Design the intermediate shaft of a two-stage spur gearbox for a robot's wheel. Measure along the shaft from the outer face of the first bearing.

- Ball bearings 12 × 32 × 10 at 0 to 10 and 61 to 71, sliding in their housings.
- A large gear, bore 16 and 16 long with a 5 mm key, sits from 12 to 28 and is pressed on from the first bearing's end.
- The shaft drives a wheel gear from 37 to 59: 58 teeth, module 1.5, pressure angle 20°, profile shift −0.4, centre distance 53.25.

Peak torque on the shaft is 24 N m, in both directions, at up to 857 rpm. The box is packed with grease. 400 a year.

The centre distance leaves 2 × 53.25 / 1.5 − 58 = 13 teeth. A pinion that small has no room for a bore and key, so I cut it into the shaft: 16MnCr5, turned, hobbed, case-hardened and ground on its three seats.

Thirteen teeth would be undercut without profile shift. A shift of +0.4 cures that and balances the wheel gear's −0.4, so the centre distance stays. At peak the teeth carry 24 / 0.00975 = 2.5 kN over 22 mm, about 190 MPa with a form factor of 2.5.

The toothed part is 31 long. Its inner end is the shoulder for the large gear, so no spacer is needed. The gear's seat is 16.02, a light press, with a keyseat 3 deep. Shoulders of 16 locate both bearings on 12 mm journals, and the whole shaft is 70 long.

CAD program (CadQuery, mm):

```python
"""Layshaft. z = 0 is its end in the first bearing, 0.5 inside that bearing's outer face.

LAYSHAFT_Y and the last value of LAY_KEY, the key's middle, are measured from the robot's middle.
"""

import math
import cadquery as cq

SLOW_MODULE, SLOW_TEETH, SLOW_SHIFT = 1.5, (13, 58), 0.4
PRESSURE_ANGLE, BACKLASH = 20, 0.06
GRIP = 0.02
BALL_SEAT = 0.006
SLIP = 0.04
CHAMFER = 0.5
BALL_BEARING = (12, 32, 10)
LAYSHAFT_Y = 218.5
LAYSHAFT_STEPS = [(BALL_BEARING[0] + BALL_SEAT, 9.5), (16 + GRIP, 18), (SLOW_MODULE * (SLOW_TEETH[0] + 2 + 2 * SLOW_SHIFT), 31), (16, 2), (BALL_BEARING[0] + BALL_SEAT, 9.5)]
FAST_GEAR_BORE = 16
LAY_KEY = (5, 14, 3, 2.3, 237)
SIDES = (-1, 1)


def sin(angle):
    return math.sin(math.radians(angle))


def cos(angle):
    return math.cos(math.radians(angle))


def turned_by(x, y, angle):
    return x * cos(angle) - y * sin(angle), x * sin(angle) + y * cos(angle)


def long(steps):
    return sum(length for _, length in steps)


def contour(steps):
    """Points (radius, z) along stepped diameters, with a chamfer on each corner that stands out."""
    z, points = 0, []
    for k, (d, length) in enumerate(steps):
        r = d / 2
        cut = [min(CHAMFER, length / 4) if not 0 <= j < len(steps) or d - steps[j][0] > 2 * CHAMFER + SLIP else 0 for j in (k - 1, k + 1)]
        points += [(r - cut[0], z), (r, z + cut[0])] if cut[0] else [(r, z)]
        z += length
        points += [(r, z - cut[1]), (r - cut[1], z)] if cut[1] else [(r, z)]
    return points


def half_section(outside):
    """The sketch that a turned piece is revolved from."""
    return cq.Workplane("XZ").polyline([(0, 0), *contour(outside), (0, long(outside))]).close()


def tooth_outline(module, teeth, shift=0.0):
    """Involute spur teeth, one of them centred on +x, with tips that reach past the blank."""
    pitch_r = module * teeth / 2
    base_r, root_r, tip_r = pitch_r * cos(PRESSURE_ANGLE), pitch_r - module * (1.25 - shift), pitch_r + module * (1.05 + shift)
    involute = lambda r: math.tan(math.acos(min(base_r / r, 1))) - math.acos(min(base_r / r, 1))
    thick = module * (math.pi / 2 + 2 * shift * math.tan(math.radians(PRESSURE_ANGLE))) - BACKLASH
    half = lambda r: math.degrees(thick / (2 * pitch_r) + involute(pitch_r) - involute(r))
    radii = (max(base_r, root_r), (max(base_r, root_r) * 3 + tip_r * 2) / 5, tip_r)
    outline = cq.Workplane("XY").moveTo(*turned_by(root_r, 0, -half(root_r)))
    for k in range(teeth):
        middle, step = 360 * k / teeth, 360 / teeth
        rise, fall = ([turned_by(r, 0, middle + way * half(r)) for r in radii] for way in SIDES)
        if base_r > root_r:
            outline = outline.lineTo(*rise[0])
        outline = outline.threePointArc(rise[1], rise[2]).lineTo(*fall[2]).threePointArc(fall[1], fall[0])
        if base_r > root_r:
            outline = outline.lineTo(*turned_by(root_r, 0, middle + half(root_r)))
        if k < teeth - 1:
            outline = outline.lineTo(*turned_by(root_r, 0, middle + step - half(root_r)))
    return outline.close()


def keyseat(key, d, z):
    """The sketch of a round-ended keyseat, on its floor, on the +x side of a shaft."""
    return cq.Workplane(cq.Plane((d / 2 - key[2], 0, z), (0, 0, 1), (1, 0, 0))).slot2D(key[1], key[0])


result = (
    half_section(LAYSHAFT_STEPS)
    .revolve(360, (0, 0), (0, 1))
    .intersect(tooth_outline(SLOW_MODULE, SLOW_TEETH[0], SLOW_SHIFT).extrude(long(LAYSHAFT_STEPS)))
    .cut(keyseat(LAY_KEY, FAST_GEAR_BORE, LAY_KEY[4] - LAYSHAFT_Y).extrude(LAY_KEY[0]))
)
```
